We need 800 of these a year, two for each bench machine. One lies under each side plate and carries up to 590 N when the work sits off centre. At worst all of that rests on the front bolt's pad.

The side plate is sheet with its edges folded out to 20 mm. It is welded on top, 43 mm above the bench, along 169 mm. Measured from the plate's front edge, the M10 bench bolts stand 128 mm forward and 198 mm to the rear. Under each end goes a welded pad, 5 mm thick and 50 mm long, with an 11 mm hole; it reaches 21.5 mm beyond the bolt.

The user must get a key onto both bolts from above. Expect spatter, and rough handling in vans.

The pad takes 5 of the 43 mm, which leaves 38 mm: a standard square tube, 38 x 38 x 3 mm in S235, sawn and painted. Its flat top is 28 mm wide and takes the plate's 20 mm fold with room for a weld.

Bending is small: 590 N x 128 mm = 76 N m on a section modulus of about 4,200 mm³ gives 18 MPa.

The bolts decide the ends. They stand 20 mm in from each end of the 366 mm tube. Both ends are mitred at 45 degrees, so the top wall starts only 38 mm in. Each bolt head sits on the bottom wall under open air, and a key reaches it. The 11 mm holes therefore go through the bottom wall only.

The model, in build123d:

```python
"""Foot. Square tube with open, mitred ends, which let a key reach the anchor bolts.

The origin is the middle of the tube, with the front toward -Y: the side plate's front edge lies at y = -35, and the bench at z = -24.
"""

from build123d import *

TUBE, TUBE_WALL, TUBE_R = 38, 3, 5
FOOT_L = 366
MITRE = 45
ANCHOR_D, ANCHOR_IN = 11, 20  # for M10 anchor bolts, from the tube's end


def through(points, d, plane=Plane.XY):
    with BuildSketch(plane) as holes:
        with Locations(*points):
            Circle(d / 2)
    return holes.sketch


ANCHORS = (ANCHOR_IN - FOOT_L / 2, FOOT_L / 2 - ANCHOR_IN)

with BuildPart() as foot:
    with BuildSketch(Plane.XZ):
        RectangleRounded(TUBE, TUBE, TUBE_R)
        RectangleRounded(TUBE - 2 * TUBE_WALL, TUBE - 2 * TUBE_WALL, TUBE_R - TUBE_WALL, mode=Mode.SUBTRACT)
    extrude(amount=FOOT_L / 2, both=True)
    with BuildSketch(Plane.YZ):
        Trapezoid(FOOT_L, TUBE, 90 - MITRE)
    extrude(amount=TUBE, both=True, mode=Mode.INTERSECT)
    extrude(through([(0, y) for y in ANCHORS], ANCHOR_D), -TUBE, mode=Mode.SUBTRACT)

result = foot.part
```
